On each side of a tracked robot a spool presses on the back of the main track to tension it. The spool's axle slides up and down on the hull's side. We need the fixed bracket from which a bolt pushes that axle down.

What it meets, measured from the hull's outer face and from the height of its fixing holes:
- two 5.5 mm holes, 24 mm apart on a level line, in a 12 mm wall; M5 x 25 screws come from inside
- an M8 x 60 hexagon bolt, upright, 61 mm out, with a lock nut on top
- the axle, 26 mm round, its top 33 mm below the holes; it moves 10 mm down and 3 mm up from there
- the spool's end face, 97 mm out, which must stay clear

The bolt pushes with up to 400 N while the tension is set. After that the axle is clamped by its own screws. Mud and water are constant. Yearly need: 100.

This is a short cantilever with one thread at its tip and two at its root, so a flat plate does it. I cut it by laser from 12 mm 6061-T6 and tap it in a jig; nothing needs milling.

The plate lies level. Its thickness gives the M8 bolt 12 mm of thread, and leaves 3.5 mm on each side of the M5 threads in its edge. Those are 15 mm deep, for screws that enter by 13.

The root is 38 mm wide, which puts 7 mm outside each screw's centre. From there the arm tapers to 18 mm and ends 72 mm out, 25 mm short of the spool.

At the root, 400 N × 61 mm / 912 mm³ gives 27 MPa. The screws matter more: the bolt pushes the tip up, and with the plate tilting on its upper edge, 6 mm above them, each takes about 24,400 / 6 / 2 = 2.0 kN, which an M5 carries.

CAD program (build123d, mm):

```python
"""Jack arm."""

import math
from build123d import *

PITCH = {3: 0.5, 4: 0.7, 5: 0.8, 6: 1.0, 8: 1.25, 12: 1.5, 20: 2.5, 22: 1.5}  # M12 and M22 are fine: glands, panel units
AXLE_Z = 178
HULL_OUT = 125
JACK_OUT = 186
JACK_Z = 288


def level(z, up=1):
    """The plane at height z, looking up or down, with x kept."""
    return Plane((0, 0, z), (1, 0, 0), (0, 0, up))


def facing(origin, normal, x):
    return Plane(origin, x, normal)


def broken(points):
    """A profile of (radius, z), in which (radius, z, c) is a corner with a chamfer c."""
    out = []
    for k, p in enumerate(points):
        if len(p) == 2:
            out.append(p)
            continue
        for q in (points[k - 1], points[(k + 1) % len(points)]):
            t = p[2] / math.dist(p[:2], q[:2])
            out.append((p[0] + (q[0] - p[0]) * t, p[1] + (q[1] - p[1]) * t))
    return out


def rounded(points):
    """A sketch through (x, y), in which (x, y, r) is a corner with a radius r."""
    marks = []
    for k, p in enumerate(points):
        here = Vector(*p[:2])
        if len(p) == 2:
            marks.append([here])
            continue
        a, b = ((Vector(*q[:2]) - here).normalized() for q in (points[k - 1], points[(k + 1) % len(points)]))
        half = math.radians(a.get_angle(b)) / 2
        marks.append([here + a * (p[2] / math.tan(half)), here + (a + b).normalized() * (p[2] / math.sin(half) - p[2]), here + b * (p[2] / math.tan(half))])
    edges = []
    for mark, after in zip(marks, marks[1:] + marks[:1]):
        if len(mark) == 3:
            edges.append(Edge.make_three_point_arc(*mark))
        if (after[0] - mark[-1]).length > 1e-5:
            edges.append(Edge.make_line(mark[-1], after[0]))
    return Face(Wire(edges))


def pad(sketch, z0, z1, plane=Plane.XY, mode=Mode.ADD):
    extrude(plane.offset(z0) * sketch, z1 - z0, dir=plane.z_dir, mode=mode)


def spun(points):
    return Solid.revolve(Plane.XZ * rounded(broken(points)), 360, Axis.Z)


def holes(plane, points, *steps, sunk=0):
    """Holes down from the plane; each step is (diameter, depth)."""
    profile, top = [(0, 0)], 0
    if sunk:
        top = (sunk - steps[0][0]) / 2
        profile.append((sunk / 2, 0))
    for d, depth in steps:
        profile += [(d / 2, -top), (d / 2, -depth)]
        top = depth
    tool = spun(profile + [(0, -top)])
    add([plane.location * Pos(*p) * tool for p in points], mode=Mode.SUBTRACT)


def tapped(plane, points, size, depth, through=False):
    holes(plane, points, (size, depth), *([] if through else [(size - PITCH[size], depth + 2.5 * PITCH[size])]))


def jack_arm_screws():
    return [(x, JACK_Z - AXLE_Z) for x in (-12, 12)]


reach = JACK_OUT - HULL_OUT
with BuildPart() as arm:
    pad(rounded([(-19, 0), (19, 0), (19, 14, 10), (9, reach + 11, 8), (-9, reach + 11, 8), (-19, 14, 10)]), -6, 6)
    tapped(level(6), [(0, reach)], 8, 12, through=True)
    tapped(facing((0, 0, 0), (0, -1, 0), (1, 0, 0)), [(x, 0) for x, _ in jack_arm_screws()], 5, 15)

result = arm.part
```
